Four pipe joints in a diaphragm pump are each held shut by two of these halves, drawn together across the joint.

Datum: the joint's plane and axis.
- Two flanges meet at the plane. Each has a radius of 54 mm, an edge 4.2 mm thick and a back that slopes at 20° to a neck of up to 48 mm radius.
- A rubber rim between them must be squeezed until the flanges meet.
- On one side the neck's full width ends 20 mm from the plane.
- Pressure of 8.6 bar acts inside a radius of 47 mm and pulses at each stroke.
- Fitters open the joint with one hand spanner, often in a cramped place, and use the clamp again.
- The floor is wet and oily.
- Yearly need: 24,000 halves.

Pressure parts the flanges with π x 47² x 0.86 = 6 kN. On 20° slopes that needs only 6 x tan 20°/π = 0.7 kN in each of two bolts, so a thin band will do.

At 24,000 a year I blank it from 2 mm C45 strip and press it to a V-section. It is then hardened and tempered, to bear bolts tightened to 5.6 Nm, and zinc plated.

The band is 26.5 mm wide. Its crown has an inner radius of 55.7 mm, 1.7 outside the flanges, so the slopes wedge before the crown touches. The lips, at 49.3 mm, clear the neck.

The ears are channels with sides that stand 10 mm high, which stiffens them against the bolt's pull. They lie 7 mm back from the split, leaving 14 mm between the halves. Square 8.8 mm holes, 72 mm from the axis, keep M8 carriage bolts from turning, so one spanner is enough.

CAD program (FreeCAD, mm):

```python
"""Small clamp."""

import FreeCAD as App
import Part
from FreeCAD import Vector
from math import hypot, radians, tan

FLANGE_R = 54
FLANGE_RIM = 4.2
FLANGE_TAPER = 20
BAND, BAND_WIDTH, BAND_LIP_R, BAND_CROWN_R = 2, 26.5, 49.3, 55.7
EAR_X, EAR_Y, EAR_END, EAR_DEPTH, EAR_HOLE = 7, 72, 82, 10, 8.8


def flange_z(r):
    return FLANGE_RIM + (FLANGE_R - r) * tan(radians(FLANGE_TAPER))


def band_solid(t, edge=BAND_WIDTH / 2):
    """The solid within one face of the small clamp's band, t out from the inner one."""
    slope = tan(radians(FLANGE_TAPER))
    z = lambda r: flange_z(r) + t * hypot(1, slope)
    lip, crown = BAND_LIP_R + t, BAND_CROWN_R + t
    half = [(crown, z(crown)), (lip, z(lip)), (lip, edge), (0, edge)]
    points = half + [(r, -h) for r, h in reversed(half)]
    # The seam lies at -X, clear of the clamp
    section = Part.Face(Part.makePolygon([Vector(-r, 0, h) for r, h in points + points[:1]]))
    solid = section.revolve(Vector(0, 0, 0), Vector(0, 0, 1), 360)

    def corners(radius):
        return [
            e
            for e in solid.Edges
            if isinstance(e.Curve, Part.Circle)
            and abs(e.Curve.Radius - radius) < 0.01
            and abs(e.Curve.Center.z) < edge - 0.01
        ]

    solid = solid.makeFillet(2 + BAND - t, corners(lip))
    return solid.makeFillet(2 + t, corners(crown))


def ear_block(t, top=EAR_X + EAR_DEPTH):
    block = Part.makeBox(
        top - EAR_X - t,
        2 * EAR_END,
        BAND_WIDTH - 2 * t,
        Vector(EAR_X + t, -EAR_END, t - BAND_WIDTH / 2),
    )
    edges = [
        e
        for e in block.Edges
        if e.BoundBox.XMax < EAR_X + t + 0.01 and e.BoundBox.YLength > 1
    ]
    return block.makeFillet(2 * BAND - t, edges)


ears = ear_block(0)
ear_corners = [
    e
    for e in ears.Edges
    if e.BoundBox.XMin > EAR_X + EAR_DEPTH - 0.01 and e.BoundBox.ZLength > 1
]
ears = ears.makeChamfer(5, ear_corners).cut(ear_block(BAND))
holes = [
    Part.makeBox(
        3 * BAND,
        EAR_HOLE,
        EAR_HOLE,
        Vector(EAR_X - 1.5 * BAND, y - EAR_HOLE / 2, -EAR_HOLE / 2),
    )
    for y in (EAR_Y, -EAR_Y)
]

result = (
    ears.fuse(band_solid(BAND))
    .common(ear_block(0, 70))
    .cut(band_solid(0))
    .cut(holes)
    .removeSplitter()
)
Part.show(result)
```
